The side plates of a belt conveyor on a litter boat are 4 mm aluminium, and their long upper edges need stiffening against timber and hands that push sideways with up to 100 N. The stiffener goes on the inner face, from the plate's upper end down over 1,650 mm.

Five M8 screws come through the plate from outside, 27 mm from the upper end and then every 400 mm, 22.5 mm below the line of the plate's straight edge; over the stiffener's lowest 260 mm the plate rises above that line. They reach at most 12 mm past its inner face. The belt's cleats run by 23 mm from the plate, and the belt itself lies 57 mm below the plate's straight edge. At the upper end, a short upright bar is joined on below. Sea water drips on all of it. 24 a year.

Sideways stiffness goes with the cube of thickness, so a 12 mm bar is 27 times as stiff as the same width of 4 mm plate. I use 45 × 12 mm flat bar in 6061, sawn to 1,650 mm.

Even with no help from the plate, 100 N at mid-length gives 41 N m. An 8 mm screw hole lies there, which leaves 37 × 12 mm and 46 MPa; 6061 carries that easily.

At 12 mm the bar leaves 11 mm to the cleats. Its 45 mm width puts the screws on its middle line, with the top flush with the plate's straight edge and the belt 12 mm below.

Nuts on the inside would take up most of the 11 mm to the cleats, so the five holes are tapped M8 right through, which uses all the length that the screws offer. The upright bar is welded on at the end, where bending is least, and the pair is anodised afterwards.

CAD program (CadQuery, mm):

```python
"""Top rail. x runs up the slope from its lower end; z = 0 is the face that lies on the plate.

RAIL_X (the lower end) and RAIL_SCREWS are measured up the slope from the conveyor's pivot.
"""

import cadquery as cq

RAIL_X = -1160
RAIL_L = 1650
RAIL = (45, 12)
RAIL_SCREWS = [463 - 400 * k for k in range(5)]

rail = (
    cq.Workplane("XY", origin=(0, 0, -RAIL[1]))
    .box(RAIL_L, *RAIL, centered=(False, True, False))
    .faces(">Z")
    .workplane(origin=(0, 0, 0))
    .pushPoints([(x - RAIL_X, 0) for x in RAIL_SCREWS])
    .hole(8)
)

result = rail
```
